- Turned by hand, this ring moves the three jaws of a 50 mm chuck in and out together, and must hold them when let go.
- Datum: the chuck's axis, with z = 0 at the ring's rear face.
- It turns on a 27.96 mm hub, between a circlip at z = -0.1 and the chuck's 50 mm head at z = 11.05.
- Jaws: 120 degrees apart, soles at z 11.2. Their teeth reach down to z 8.9 and are 2 mm thick, 7.5 wide and 4 mm apart, with flanks of 13 mm radius. Going anticlockwise, seen from the front (+z), each jaw's teeth sit a third of that pitch further out than the last one's. Each tooth is turned 3 degrees clockwise from square across its jaw.
- Jaw travel in use: 8 mm.
- Torque: fingers for quick moves, then up to 12 N m through a bar with a 4.9 x 9 mm tip. The table, 45 mm below the axis, blocks part of the bar's swing.
- A base lies 35 mm below the axis.
- Oil and chips. Quantity: 1,000 a year.

Teeth 4 mm apart, shifted by a third from jaw to jaw, call for a spiral that advances 4 mm a turn. Its ridge is 1.8 wide, which leaves a 2.2 mm gap for the 2 mm teeth. It makes 2.25 turns between radii of about 15.5 and 24.5. The lead angle is at most 2.4 degrees, well below the friction angle, so the jaws stay put. The innermost flank is still flatter than the teeth's 13 mm radius, and the teeth are turned to suit the lead, so they never bear on their corners.

The ridge slides under load with grit about. The ring is therefore 42CrMo4: turned, knurled by hobbing, spiral milled, then hardened, ground and blackened.

The rim is 56 mm, which fingers can grasp beside the 50 mm head. Its knurl is 6.5 wide. Six bar holes, 60 degrees apart, always leave one in reach above the table. Below its countersink, a hole leaves only 0.75 mm of metal toward the ring's rear face, and the countersink, 8 mm across, runs out through both faces of the rim in its outermost 0.75 mm. But the bar pushes round the rim, not toward that wall.

CAD program (CadQuery, mm):

```python
"""Scroll ring."""

import math
import cadquery as cq

POINT, JIG_POINT = 140, 118  # drill points: carbide in the machines, high-speed steel in a jig
LEAD_IN, DEBURR = 0.5, 0.3  # chamfers of seats, and of small holes and turned edges
HUB_D = 28
RING_D, RING_W, RING_STEP_D, RING_T, SPIRAL_H = 56, 6.5, 52, 8.5, 2.5
KNURL_MODULE, KNURL_FLANK, KNURL_ROOT_W = 0.4, 25, 0.2  # a straight knurl, cut to a hob's full depth
KNURL_TEETH, KNURL_DEPTH = round(RING_D / KNURL_MODULE) - 2, 2.25 * KNURL_MODULE
BAR_HOLE_D = 5
BAR_HOLE_L = 8
RING_SINK_D = 8
RING_HOLE_ANGLES = range(30, 360, 60)
LEAD, RIDGE_W, SPIRAL_ARC = 4, 1.8, 30
SPIRAL_BASE = LEAD / math.tau  # the spiral unwinds from a circle of this radius
SPIRAL_R0, SPIRAL_FROM, SPIRAL_TO = 21.8, -570, 240  # the ridge's middle at angle 0, and its ends


def radial(angle, r, z):
    """A place on a round piece whose z points outward."""
    return cq.Location((0, 0, 0), (0, 0, 1), angle) * cq.Location((r, 0, z), (0, 1, 0), 90)


def polar(r, angle):
    return r * math.cos(math.radians(angle)), r * math.sin(math.radians(angle))


def rotated(point, angle):
    (x, y), (cos, sin) = point, polar(1, angle)
    return x * cos - y * sin, x * sin + y * cos


def turned(profile):
    """A solid of revolution about z from (radius, z) corners."""
    return cq.Workplane("XZ").polyline(profile).close().revolve(360, (0, 0, 0), (0, 1, 0))


def point_length(d, point=POINT):
    return d / 2 / math.tan(math.radians(point / 2))


def drilled(d, depth, sink, point=POINT):
    """A blind hole down from z = 0, with its chamfer and the drill's point."""
    return turned([(0, 0), (sink / 2, 0), (d / 2, (d - sink) / 2), (d / 2, -depth), (0, -depth - point_length(d, point))])


def spiral(angle, offset=0, ahead=0):
    """The point of the scroll's ridge at that angle, offset outward from its middle and ahead along it."""
    return rotated((SPIRAL_R0 + LEAD * angle / 360 + offset, SPIRAL_BASE + ahead), angle)


rim, step = RING_D / 2, RING_STEP_D / 2
root, mouth = KNURL_ROOT_W / 2, KNURL_ROOT_W / 2 + (KNURL_DEPTH + 0.1) * math.tan(math.radians(KNURL_FLANK))
ring = turned([(HUB_D / 2 + DEBURR, 0), (rim - LEAD_IN, 0), (rim, LEAD_IN), (rim, RING_W - LEAD_IN), (rim - LEAD_IN, RING_W),
               (step, RING_W), (step, RING_T), (HUB_D / 2, RING_T), (HUB_D / 2, DEBURR)])

# straight knurl
groove = (
    cq.Workplane("XY")
    .polyline([(-KNURL_DEPTH, root), (-KNURL_DEPTH, -root), (0.1, -mouth), (0.1, mouth)])
    .close()
    .extrude(RING_W)
)
knurl = cq.Workplane("XY").polarArray(rim, 180 / KNURL_TEETH, 360, KNURL_TEETH).eachpoint(groove.val())

ridge = cq.Workplane("XY", origin=(0, 0, RING_T)).moveTo(*spiral(SPIRAL_FROM, -RIDGE_W / 2))
for a in range(SPIRAL_FROM, SPIRAL_TO, SPIRAL_ARC):
    ridge = ridge.threePointArc(spiral(a + SPIRAL_ARC / 2, -RIDGE_W / 2), spiral(a + SPIRAL_ARC, -RIDGE_W / 2))
ridge = ridge.threePointArc(spiral(SPIRAL_TO, ahead=RIDGE_W / 2), spiral(SPIRAL_TO, RIDGE_W / 2))
for a in range(SPIRAL_TO, SPIRAL_FROM, -SPIRAL_ARC):
    ridge = ridge.threePointArc(spiral(a - SPIRAL_ARC / 2, RIDGE_W / 2), spiral(a - SPIRAL_ARC, RIDGE_W / 2))
ridge = (
    ridge.threePointArc(spiral(SPIRAL_FROM, ahead=-RIDGE_W / 2), spiral(SPIRAL_FROM, -RIDGE_W / 2))
    .close()
    .extrude(SPIRAL_H)
)

bar_holes = (
    cq.Workplane("XY")
    .pushPoints([radial(angle, rim, RING_W / 2) for angle in RING_HOLE_ANGLES])
    .eachpoint(drilled(BAR_HOLE_D, BAR_HOLE_L, RING_SINK_D, JIG_POINT).val())
)

result = ring.cut(knurl).union(ridge).cut(bar_holes)
```
